Behind the top row of cells in a glass solar panel run the copper ribbons that collect the current. This part keeps them off the cells' live backs, and hides them where they cross the 2 mm gaps between columns.

Measure from the cells' top edge downward, and sideways from the panel's centreline. The four cells span ±253 mm. Copper tabs are soldered to them over the first 6 mm, on solder 0.15 mm thick. From there the copper runs down to 54 mm, where three lead-outs turn away to the rear, and sideways to ±230.5 mm. The next solder pads start at 119 mm.

The copper is two layers of 0.15 mm. It shares a 0.6 mm layer of hot-melt film with this part, and is laminated under heat and vacuum. Copper and cell differ by up to 16 x 0.72 V = 11.5 V at 25 °C. The panel lives outdoors for 20 years at -40 to +85 °C. Quantity: 20,000 a year.

A plain rectangle of coated white polyester film, 477 x 56 x 0.15 mm, serves all four cells in one piece. Polyester insulates, and stays solid while the hot-melt film flows round it. The outline has no holes, because the lead-outs turn to the rear and never cross the sheet. It is die-cut.

The film is 0.1 mm white polyester with a 0.05 mm hot-melt coat on the cells' side, 0.15 mm in all. Plain film would not bond to the cells: the hot-melt layer is laid on from behind, and cannot creep under a sheet 56 mm wide. Gas and damp could gather there and raise blisters. The coat melts in the laminator and bonds the sheet to the cells' backs. The polyester that remains withstands thousands of volts, against 11.5 V here. As the two faces differ, the sheets are supplied stacked coat down, the way they are laid on the cells.

The upper edge lies 6 mm below the cells' edge, which leaves the soldered pads open. The lower edge is at 62 mm and the ends are at ±238.5 mm, so the film reaches 8 mm beyond the copper on those three sides. It also stays 57 mm short of the next pads.

At 0.15 mm the film is as thick as the solder under the tabs, so the copper lies flat from pad to film. Film and two copper layers stack to 0.45 mm, which leaves 0.15 mm of the hot-melt layer over them. White hides the ribbons from the front.

CAD program (OpenSCAD, mm):

```openscad
// Top mask. The origin is the middle of the sheet's front face, on the panel's centreline
// and 34 mm below the cells' top edge; z runs to the rear.

$fn = 96;

COLUMNS = 4;
PITCH = 127;
PAD_PITCH = 38;
TAB_W = 4;
TAB_LAP = 6;
LEAD_DROP = 54;
// the masks between cells and ribbons, and how far they reach beyond the copper
MASK_T = 0.15;  // 0.1 polyester, and a 0.05 hot-melt coat on the front face, toward the cells
MASK_LAP = 8;
COLUMN_X = [for (i = [0 : COLUMNS - 1]) (i - (COLUMNS - 1) / 2) * PITCH];
COMB_L = 2 * PAD_PITCH + TAB_W;
BUS_TO = COLUMN_X[COLUMNS - 1] + COMB_L / 2;
MASK_L = 2 * (BUS_TO + MASK_LAP);
TOP_MASK_W = LEAD_DROP + MASK_LAP - TAB_LAP;

linear_extrude(MASK_T)
    square([MASK_L, TOP_MASK_W], center = true);
```
